This cover hides the right half of a wheelchair's height carriage from the user's knees. X runs rearward from the drive axle, Y from the centreline, Z from the floor, with the carriage at its top.

- Carriage plate: X 76 to 84, out to Y 94, Z 328 to 715, with an ear to Y 136 at Z 540 to 580 and another to Y 112 above Z 682.
- Fixing: a tab with an M4 thread at X 91, Z 696, outer face at Y 108.
- Handle post: X 84 to 124, Y 45.5 to 70.5, leaving through the top.
- Knee tube: 30 mm diameter along X at Y 116, Z 560, with a clamp from X 188.
- Rails and their blocks: ahead of the plate, out to Y 92. Fixed stops above the rails reach up to Z 617 and back to X 71.

The lift works between Y −31 and 31 and stays open; behind X 178 its motor reaches out to Y 44. The carriage moves 125 mm down past a fixed panel at X 48.5, a stud that comes through it to X 56 at Y 121, Z 485, the fixed front cover's rear rim at X 55 and, below Z 280, a skirt at Y 134. A separate cap closes the knee tube's inner side, held by two screws at X 163, Z 539 and 581. 500 a year.

It is a deep shell that opens toward the lift, so it can be put on from the side and moulded in the same direction. Its walls draw in slightly from Y 31 outward, which is the draft. The main body ends at Y 131, 3 mm inside the skirt it slides past, and its front wall, at X 58 to 59 beside the cut-out, clears the panel by about 9 mm, but the stud and the front cover's rim by only about 3 mm.

The knee tube needs more width, so a rounded bulge grows out of the side to about Y 160 round the carriage plate's ear. It ends just ahead of the clamp at X 188, with a 30.6 mm opening for the tube. Two hollow posts inside the bulge take the cap's screws.

The front is cut away for rails, blocks and stops, and the top for the handle post. One M4 screw fixes the cover to the tab, with its head deep in a hollow boss, where it can't catch a knee.

ABS with a 2.5 mm wall takes knocks, and moulding gives this double-curved shape with its bosses in one piece.

The part in build123d (millimetres):

```python
"""Right carriage cover."""

import math
from functools import cache
from build123d import *

SIDES = (-1, 1)  # below and above the knee tube
WALL = 2.5  # of all covers
CLEAR = {3: 3.4, 4: 4.5, 5: 5.5, 6: 6.6, 8: 9.0, 10: 11.0}
COLUMN_X = 47
COLUMN_TOP = 620
RAIL_SEAT = 1
RAIL_X = COLUMN_X - RAIL_SEAT
THICK_T = 8
BLOCK_H = 30
STEP = 25
STEPS = 5
TRAVEL = STEP * STEPS
CARRIAGE_X = RAIL_X + BLOCK_H
CARRIAGE_Y = 94
CHEEK_X = CARRIAGE_X + THICK_T
COVER_Y, COVER_SCREW, COVER_TAB_Y = 31, (91, 696), 108
COVER = [(15, 56.3, 154.3, 319, 763, 42), (60, 57.1, 153.5, 319.8, 762.2, 41.6), (96, 57.7, 152.9, 320.4, 761.6, 41.3), (106, 58, 152.5, 320.8, 761, 41),
         (112, 58.3, 144, 324, 752, 33), (125, 59.2, 126, 330, 732, 20), (131, 61, 119, 334, 725, 16), (131, 72, 110, 343, 716, 14)]
BULGE = [(15, 65, 189, 35.5, 12), (75, 65.8, 188, 34.4, 12), (124, 66.6, 187.2, 33.5, 11), (135, 68, 187, 33.2, 1.5), (143, 71, 186.6, 32.6, 0), (150, 75, 184.5, 30, 0),
         (156, 80, 179, 23, 0), (160, 84, 174, 17, 0), (160, 93, 165, 9, 0)]
CAP_X = 155
CAP_SCREW = (163, 21)
CAP_JOINT = 135
POST_Y = 58
POST = (40, 25)
KNEE_Y = 116
KNEE_Z = 560
KNEE_TUBE_D = 30


def at(point, y=0.0):
    return Vector(point[0], y, point[1])


def side(y=0.0, origin=(0, 0), angle=0.0):
    """For a piece that is drawn in side view."""
    return Pos(at(origin, y)) * Rot(90, 0, 0) * Rot(0, 0, angle)


def facing(point, way):
    return Plane(Vector(point), z_dir=Vector(way)).location


def mirrored(half):
    """The outline whose half with a positive second coordinate is given."""
    return [*half, *((p[0], -p[1], *p[2:]) for p in half[::-1])]


def outline(corners):
    points, runs = [Vector(*c[:2]) for c in corners], []
    for k, (p, c) in enumerate(zip(points, corners)):
        a, b = (points[k - 1] - p).normalized(), (points[(k + 1) % len(points)] - p).normalized()
        half, r = math.radians(a.get_angle(b)) / 2, c[2] if len(c) > 2 else 0
        runs.append((p + a * (r / math.tan(half)), p + (a + b).normalized() * (r / math.sin(half) - r), p + b * (r / math.tan(half))) if r else (p,))
    edges = []
    for before, run in zip([runs[-1], *runs], runs):
        if (before[-1] - run[0]).length > 1e-6:
            edges.append(Edge.make_line(before[-1], run[0]))
        if len(run) > 1:
            edges.append(Edge.make_three_point_arc(*run))
    face = Face(Wire(edges))
    return face if face.normal_at().Z > 0 else -face


def oblong(x0, x1, y0, y1, r=0):
    return outline([(x0, y0, r), (x1, y0, r), (x1, y1, r), (x0, y1, r)])


def lathed(corners):
    """A solid about Z from corners (radius, z)."""
    return Solid.revolve(Plane.XZ * outline(corners), 360, Axis.Z)


def rod(start, way, d, length):
    return Solid.make_cylinder(d / 2, length, Plane(Vector(start), z_dir=Vector(way)))


def cone(start, way, d0, d1, length):
    return Solid.make_cone(d0 / 2, d1 / 2, length, Plane(Vector(start), z_dir=Vector(way)))


def between(*faces):
    return Solid.make_loft([f.outer_wire() for f in faces], ruled=True)


def notch(x0, x1, z0, z1, y0, y1, r=0, draft=3.0):
    """A window in side view, that narrows from y0 to y1."""
    d = abs(y1 - y0) * math.tan(math.radians(draft))
    return between(side(y0) * oblong(x0 - d, x1 + d, z0 - d, z1 + d, r and r + d), side(y1) * oblong(x0, x1, z0, z1, r))


def cut(*tools):
    if tools:
        add(list(tools), mode=Mode.SUBTRACT)


def spans(points):
    """The cubic arcs of the fair curve that the points draw."""
    return [((a + b * 4 + c) / 6, (b * 2 + c) / 3, (b + c * 2) / 3, (b + c * 4 + d) / 6) for a, b, c, d in zip(points, points[1:], points[2:], points[3:])]


def inset(rings, wall):
    """A cage moved inward by wall; its end rings stay flat."""
    def way(before, p, after):
        return sum((v.normalized() for v in (p - before, after - p) if v.length), Vector())

    last, count = len(rings) - 1, len(rings[0])
    normals = [[way(ring[i - 1], p, ring[(i + 1) % count]).cross(way(rings[max(k - 1, 0)][i], p, rings[min(k + 1, last)][i])).normalized() for i, p in enumerate(ring)] for k, ring in enumerate(rings)]
    middle = sum((p for ring in rings for p in ring), Vector()) / (len(rings) * count)
    inward = -math.copysign(1.04 * wall, sum(n.dot(p - middle) for ring, ways in zip(rings, normals) for p, n in zip(ring, ways)))
    moved = [[p + n * inward for p, n in zip(ring, ways)] for ring, ways in zip(rings, normals)]
    for k in (0, last):
        axis = sum((a.cross(b) for a, b in zip(rings[k], rings[k][1:] + rings[k][:1])), Vector()).normalized()
        level = sum(p.dot(axis) for p in moved[k]) / count
        moved[k] = [p + axis * (level - p.dot(axis)) for p in moved[k]]
    return moved


def skin(cage, wall=0.0):
    """The smooth solid that a cage of rings draws, with flat ends; with wall, the room inside it."""
    rings = [[Vector(p) for p in ring] for ring in cage]
    rings = [spans([ring[-1], *ring, *ring[:2]]) for ring in (inset(rings, wall) if wall else rings)]
    faces = [Face(Wire([Edge.make_bezier(*span) for span in ring])) for ring in (rings[0], rings[-1])]
    for strip in zip(*rings):
        columns = [spans([c[0] * 2 - c[1], *c, c[-1] * 2 - c[-2]]) for c in zip(*strip)]
        faces += [Face.make_bezier_surface([list(row) for row in patch]) for patch in zip(*columns)]
    return Solid(Shell(faces)).fix()


def screw_well(foot, way, length, d=4, wall=2.0):
    """A hollow boss that stands on foot and takes a screw's head: its outside, and the room for head and shank."""
    head = 2 * d + 0.6
    boss = cone(foot, way, head + 2 * wall, head + 2 * wall + length * 0.035, length)
    well = facing(foot, way) * lathed([(0, -1), (CLEAR[d] / 2, -1), (CLEAR[d] / 2, WALL), (head / 2, WALL), (head / 2 + (length + 20) * 0.0175, length + 20), (0, length + 20)])
    return boss, well


def half_shell(body, beyond, bosses, wells, notches, pillars=()):
    """A moulded cover: its skin up to the parting, hollowed round its bosses, less wells from outside and notches from the rim."""
    with BuildPart() as room:
        add(body(WALL))
        cut(*bosses)
    with BuildPart() as shell:
        add(body())
        cut(beyond, *notches)
        cut(room.part)
        for pillar in pillars:  # they stand proud of the parting
            add(pillar)
        cut(*wells)
    return shell.part


def bulge_body(rows, wall):
    cage = []
    for y, front, rear, half, *flare in rows:
        r, centre, root = min(9, half / 2), rear - half, half + sum(flare)
        end = [(centre + 1.05 * half * math.cos(t), 1.05 * half * math.sin(t)) for t in map(math.radians, (60, 30))]
        ring = [(rear + 0.05 * half, 0), *mirrored([*end[::-1], (centre, half), (centre - 14, half), (front + r, root), (front, root), (front, root - r)])]
        cage.append([(x, y, KNEE_Z + z) for x, z in ring])
    return skin(cage, wall)


@cache
def cover_body(wall=0.0):
    cage = []
    for y, front, rear, bottom, top, chamfer_l in COVER:
        r, middle, e = (rear - front) / 2, (front + rear) / 2, 8
        crown = [(middle + 1.047 * r * math.cos(t), top - r + 1.047 * r * math.sin(t)) for t in map(math.radians, range(30, 151, 30))]
        rise = 0.62 * chamfer_l
        ring = [(rear, top - r), *crown, (front, top - r), (front, top - r - 40), (front, bottom + 60), (front, bottom + e), (front, bottom), (front + e, bottom),
                (rear - chamfer_l - e, bottom), (rear - chamfer_l, bottom), (rear - chamfer_l / 2, bottom + rise / 2), (rear, bottom + rise), (rear, bottom + rise + e),
                (rear, bottom + rise + 60), (rear, top - r - 40)]
        cage.append([(x, y, z) for x, z in ring])
    return skin(cage, wall).fuse(bulge_body(BULGE, wall))


def cap_screws():
    return [(CAP_SCREW[0], KNEE_Z + s * CAP_SCREW[1]) for s in SIDES]


def knee_notch():
    return rod((CAP_X + 10, KNEE_Y, KNEE_Z), (1, 0, 0), KNEE_TUBE_D + 0.6, 40)


def cover_features():
    boss, well = screw_well(at(COVER_SCREW, COVER_TAB_Y), (0, 1, 0), 30)
    posts = [cone(at(p, CAP_JOINT), (0, 1, 0), 5.6, 6.4, 22).cut(cone(at(p, CAP_JOINT), (0, 1, 0), 2.4, 2.15, 13)) for p in cap_screws()]
    notches = [notch(30, CHEEK_X + 3, 300, COLUMN_TOP + TRAVEL - 2, 10, CARRIAGE_Y + 4),  # rails, blocks and, with the carriage down, the stops
               notch(CHEEK_X - 1, CHEEK_X + POST[0] + 1, 720, 780, 10, POST_Y + POST[1] / 2 + 1),
               notch(146, 200, KNEE_Z - 37, KNEE_Z + 37, 10, KNEE_Y), knee_notch()]
    return dict(body=cover_body, beyond=Solid.make_box(300, 60, 600, Plane((0, COVER_Y - 60, 250))), bosses=[boss, *posts], wells=[well], notches=notches)


@cache
def make_right_cover():
    return half_shell(**cover_features())


result = make_right_cover()
```
